Five white accents break up the black base of a desktop turret. Each lies in a pocket in the front of a buttress, whose face folds inward at mid height. Heights are from the desk, depths from the buttress's outermost face.
- Pocket: 11.8 wide, from height 10.3 to 64.3.
- Pocket floor: 5.1 deep at both ends, 17.7 deep from height 28.5 to 49.4, straight slopes between.
- The black face runs parallel to that floor, 5.1 in front of it. The accent must lie clearly below this face, with an even shadow edge.
- It carries no load, but must not fall out when the turret is handled.
- It must drop in without fitting work, although both parts vary by a tenth or two.
- Indoor use; 500 a year.

This is a folded strip that follows the pocket's floor, so its whole back is a glue face. It is 2.4 thick, measured in depth, which leaves it 2.7 below the black face all the way along. On the slopes that is still 1.8 or more of true thickness.

White PLA, filament printed, gives the colour without paint. The strip prints on its side: the folded profile lies flat on the bed, each layer is the same, and no slope needs support.

Width is 11.4 and height 53.6, so there is 0.2 of play on every side of the pocket. That takes up the scatter between two prints and hardly shows as a gap.

CAD program (build123d, mm):

```python
"""White insert, as it stands in the base: z is the height from the desk, x the radius from the base's upright axis. The buttress's outermost face is at x = 90, so depth is 90 - x."""

from build123d import *

SLIDE = 0.2  # play a side where prints slide or nest
TIP_R = 90
WAIST_R = 77.4
TOE_Z, WAIST_Z0, WAIST_Z1, LOBE_Z = 10.3, 28.5, 49.4, 64.3
WINDOW_W, WHITE_SET, WHITE_T = 11.8, 2.7, 2.4


def waist_outline(back):
    """A buttress's waisted front in radius and height, set back by so much."""
    return [(TIP_R - back, TOE_Z), (WAIST_R - back, WAIST_Z0), (WAIST_R - back, WAIST_Z1), (TIP_R - back, LOBE_Z)]


front, back = waist_outline(WHITE_SET), waist_outline(WHITE_SET + WHITE_T)
with BuildPart() as insert:
    with BuildSketch(Plane.XZ):
        Polygon(*front, *reversed(back), align=None)
        with Locations((WAIST_R, (TOE_Z + LOBE_Z) / 2)):
            Rectangle(TIP_R, LOBE_Z - TOE_Z - 2 * SLIDE, mode=Mode.INTERSECT)
    extrude(amount=WINDOW_W / 2 - SLIDE, both=True)

result = insert.part
```
